- Cross frame in the tail of a delivery drone's body; it ties both skins together and takes the thrust of two rear lift rotors.
- Datum: centre plane (y) and ground (z), in mm.
- Room between the skins, z: about 224 to 318 at y 0, 246 to 311 at y 200, 275 to 300 at y 397.
- Ends: 3 mm root ribs with inner faces at y ±397, slotted 12 high at z 288.
- Ahead: two 3 mm trays, mid-height z 258.5, with 20 wide tongues at y ±93 and ±217.
- Strut and rib pass through together at y 341.8 to 352.2 on each side, up to z 290, and push up with up to 129 N.
- Behind: a 15 wide block on the centre plane; a shelf with its top at z 268, holding a 50 mm receiver at y 130 that must be reached from ahead.
- A 15.6 × 8.1 plug passes at y ±324, z 287. Cooling air flows aft, low down.
- 40 a year.

The frame is flat and full of slots, so I laser-cut it from 3 mm aircraft plywood; one cut makes the outline, joints and holes.

Each strut and its rib share one slot, open from below. The rotor pushes up, so the rib bears on the slot's closed top, and about 13 mm of wood runs on above it. The body's joined frames can also be lowered over struts that already stand in the lower skin.

Ten windows save weight and leave 8 mm along the skins. The middle 44 mm stays solid, to bond the tail block. Near the centre, a band between z 251 and 268 holds the inner tray slots and backs the shelf. The window from y 94 to 180 opens on the receiver, the outermost passes the plug, and the low pair lets the air through. Tenons at both ends locate the root ribs.

The model, in FreeCAD:

```python
"""Tail bulkhead, drawn along x, which is the brief's y. The satellite receiver is reached through its third window, from ahead. Each rear strut and its rib share a slot."""

import math
import FreeCAD as App
import Part
from FreeCAD import Vector

LINES = [
    (0, 779, 349, -633, 270, 100, 130, 38, 14.5, 7, 3.3),
    (45, 722, 347, -631, 271, 99, 127, 38, 18, 7, 3.3),
    (110, 624, 338, -624, 272, 97, 115, 36, 21, 7, 3.3),
    (200, 499, 328, -600, 274, 88, 88, 32, 23, 6, 3.3),
    (300, 356, 320, -548, 278, 76, 58, 29, 20, 4, 3.3),
    (400, 218, 313, -492, 281, 63, 40, 29, 15, 1.5, 3.3),
    (500, 118, 307, -458, 283, 52, 31, 29, 12, 0.5, 2.6),
    (620, 38, 301, -462, 284, 43, 26, 30, 10, 0, 2.4),
    (800, -72, 294, -518, 287, 35, 22, 30, 8, 0, 2.4),
    (1050, -222, 286, -601, 294, 27, 18, 30, 6.5, 0, 2.4),
    (1300, -371, 278, -685, 301, 20, 14, 30, 5, 0, 2.4),
    (1400, -431, 277, -719, 304, 17, 13, 31, 4.4, 0, 2.4),
    (1450, -472, 279, -738, 306, 14, 11, 33, 3.4, 0, 2.4),
    (1480, -517, 283, -753, 308, 11, 9, 35, 2.4, 0, 2.4),
    (1500, -574, 289, -765, 309, 7, 7, 37, 1.6, 0, 2.4),
]
SEAM = 400
BODY_SKIN, WING_SKIN = 1.6, 1.1
BOND = 0.1  # glue line
SKY = 490
PLY = 3
SLOT_PLAY = 0.1
TAIL_X = -383.5
ROOT_Y = SEAM - PLY / 2
TRAY_Z = 257
TRAY_Y = 155
TRAY_TENON = 62
TAIL_TENON_Z = 288
STRUT_RIB_T = 4
STRUT_RIB_LAPS = {"front": 315, "middle": 280, "rear": 290}
PODS = {"front": (447, 310, 226, -1), "middle": (3, 765, 221, 1), "rear": (-468, 345, 191, -1)}
STRUT_T = 6.35


def fairing_curves():
    """The rows of both sides, and the second derivatives of the spline through each column."""
    rows = [(-r[0], *r[1:]) for r in LINES[:0:-1]] + LINES
    bend = [[0.0] * len(r) for r in rows]
    for _ in range(40):
        for i, (a, b, c) in enumerate(zip(rows, rows[1:], rows[2:]), 1):
            g, h = b[0] - a[0], c[0] - b[0]
            bend[i] = [(6 * ((r - q) / h - (q - p) / g) - g * m - h * n) / (2 * (g + h)) for p, q, r, m, n in zip(a, b, c, bend[i - 1], bend[i + 1])]
        bend[0], bend[-1] = bend[1], bend[-2]
    return rows, bend


ROWS, BEND = fairing_curves()


def station(y):
    """The row of LINES at any y."""
    i = min(max(sum(r[0] <= y for r in ROWS) - 1, 0), len(ROWS) - 2)
    h = ROWS[i + 1][0] - ROWS[i][0]
    b = (y - ROWS[i][0]) / h
    a = 1 - b
    return [a * p + b * q + ((a**3 - a) * m + (b**3 - b) * n) * h * h / 6 for p, q, m, n in zip(ROWS[i], ROWS[i + 1], BEND[i], BEND[i + 1])][1:]


def contour(y, u):
    """x and z on the section at y. u is 0 at the leading edge, 1 at the trailing edge on top and -1 below."""
    x0, z0, x1, z1, rise, sink, crest, nose, reflex, edge = station(y)
    s, p, t, chord = u * u, crest / 100, rise if u > 0 else sink, x0 - x1
    w = s * (1 - p) / (s * (1 - p) + p * (1 - s))
    q, blunt = 4 * w * (1 - w), nose * p * chord / (2 * t * t * (1 - p))
    half = t * math.copysign(math.sqrt(abs(q * (q + blunt * (1 - q) * (1 - w) ** 2))), q) + s * edge / 2
    return x0 - chord * s, z0 + (z1 - z0) * s - 12 * reflex * s**4 * (1 - s) + math.copysign(1, u) * half


def slopes(y, u):
    """The outward normal (not of unit length), and how x and z change along the span."""
    (xa, za), (xb, zb), (xc, zc), (xd, zd) = contour(y, u + 1e-4), contour(y, u - 1e-4), contour(y + 0.5, u), contour(y - 0.5, u)
    run = math.hypot(xa - xb, za - zb)
    nx, nz, dx, dz = (za - zb) / run, (xb - xa) / run, xc - xd, zc - zd
    return nx, -(nx * dx + nz * dz), nz, dx, dz


def surface(y, u, depth=0.0):
    """The point of the section at y that lies depth under the outer face."""
    x, z = contour(y, u)
    if not depth:
        return x, y, z
    nx, ny, nz, dx, dz = slopes(y, u)
    k = depth / math.hypot(1, ny)
    return x - k * (nx - ny * dx), y, z - k * (nz - ny * dz)


def around(x, y, side, depth=0.0):
    """The u at which the upper (side 1) or lower (-1) face passes x."""
    low, high = 0.0, 1.06
    for _ in range(24):
        u = (low + high) / 2
        low, high = (u, high) if surface(y, side * u, depth)[0] > x else (low, u)
    return side * u


def height(x, y, side, depth=0.0):
    return surface(y, around(x, y, side, depth), depth)[2]


def skin(y):
    return BODY_SKIN if abs(y) <= SEAM else WING_SKIN


def steps(a, b, count):
    return [a + (b - a) * k / count for k in range(count + 1)]


def crosswise(x):
    return App.Placement(Vector(x, 0, 0), App.Rotation(Vector(0, 0, 1), 90))


def limits(place, s):
    """Bottom and top of an upright plate at s along it, a glue line short of the skins."""
    faces = [place.multVec(Vector(s, side * PLY / 2, 0)) for side in (1, -1)]
    return max(height(p.x, p.y, -1, skin(p.y) + BOND) for p in faces), min(height(p.x, p.y, 1, skin(p.y) + BOND) for p in faces)


def web_outline(place, start, end):
    places = [start + (end - start) * (1 - math.cos(t)) / 2 for t in steps(0, math.pi, 44)]
    edges = [limits(place, s) for s in places]
    bottom = [Vector(s, 0, z[0]) for s, z in zip(places, edges)]
    top = [Vector(s, 0, z[1]) for s, z in zip(places, edges)]
    lower, upper = Part.BSplineCurve(), Part.BSplineCurve()
    lower.interpolate(bottom)
    upper.interpolate(top)
    return Part.Face(Part.Wire([
        lower.toShape(),
        Part.LineSegment(bottom[-1], top[-1]).toShape(),
        upper.toShape(),
        Part.LineSegment(top[0], bottom[0]).toShape(),
    ]))


def window(place, start, end, low=0, high=SKY, *, web):
    """A lightening hole that leaves a web along both skins."""
    ends = [(s, max(bottom + web, low), min(top - web, high)) for s in (start, end) for bottom, top in [limits(place, s)]]
    (a, a0, a1), (b, b0, b1) = ends
    corners = [Vector(s, -PLY, z) for s, z in ((a, a0), (b, b0), (b, b1), (a, a1), (a, a0))]
    hole = Part.Face(Part.makePolygon(corners)).extrude(Vector(0, 2 * PLY, 0))
    radius = min(14, int(0.4 * min(a1 - a0, b1 - b0, b - a)))
    return hole.makeFillet(radius, [e for e in hole.Edges if e.BoundBox.YLength > PLY])


def mortise(s, z, wide, high):
    return s - (wide + SLOT_PLAY) / 2, s + (wide + SLOT_PLAY) / 2, z - (high + SLOT_PLAY) / 2, z + (high + SLOT_PLAY) / 2


def lap(s, z0, z1, wide):
    return s - (wide + SLOT_PLAY) / 2, s + (wide + SLOT_PLAY) / 2, z0, z1


def tenon(s, way, z, high, long=PLY):
    return *sorted((s - way * 5, s + way * long)), z - high / 2, z + high / 2


def paired(*boxes):
    """These features of a bulkhead's left half, and the same on its right."""
    return [*boxes, *((-b[1], -b[0], *b[2:]) for b in boxes)]


def block(s0, s1, z0, z1, thick):
    return Part.makeBox(s1 - s0, thick, z1 - z0, Vector(s0, -thick / 2, z0))


def plate(place, start, end, windows, cuts, tenons, web):
    """An upright frame along x that fills the section between the skins. cuts, tenons: s0, s1, z0, z1."""
    outline = web_outline(place, start, end)
    front, back = (outline.extrude(Vector(0, side * PLY / 2, 0)) for side in (-1, 1))
    frame = front.multiFuse([back] + [block(*b, PLY) for b in tenons]).removeSplitter()
    return frame.cut([block(*b, 2 * PLY) for b in cuts] + [window(place, *hole, web=web) for hole in windows])


ROOT_IN = ROOT_Y - PLY / 2
TRAY_MID = TRAY_Z + PLY / 2
TRAY_MORTISES = [mortise(TRAY_Y + way * TRAY_TENON, TRAY_MID, 20, PLY) for way in (1, -1)]

slot = lap(PODS["rear"][1] + STRUT_RIB_T / 2, 0, STRUT_RIB_LAPS["rear"], STRUT_T + STRUT_RIB_T)

result = plate(crosswise(TAIL_X), -ROOT_IN, ROOT_IN, windows=paired((22, 82, 270), (22, 110, 0, 251), (94, 180, 268), (194, 300, 270), (312, 335)),
             cuts=paired(*TRAY_MORTISES, slot), tenons=paired(tenon(ROOT_IN, 1, TAIL_TENON_Z, 12)), web=8)
Part.show(result)
```
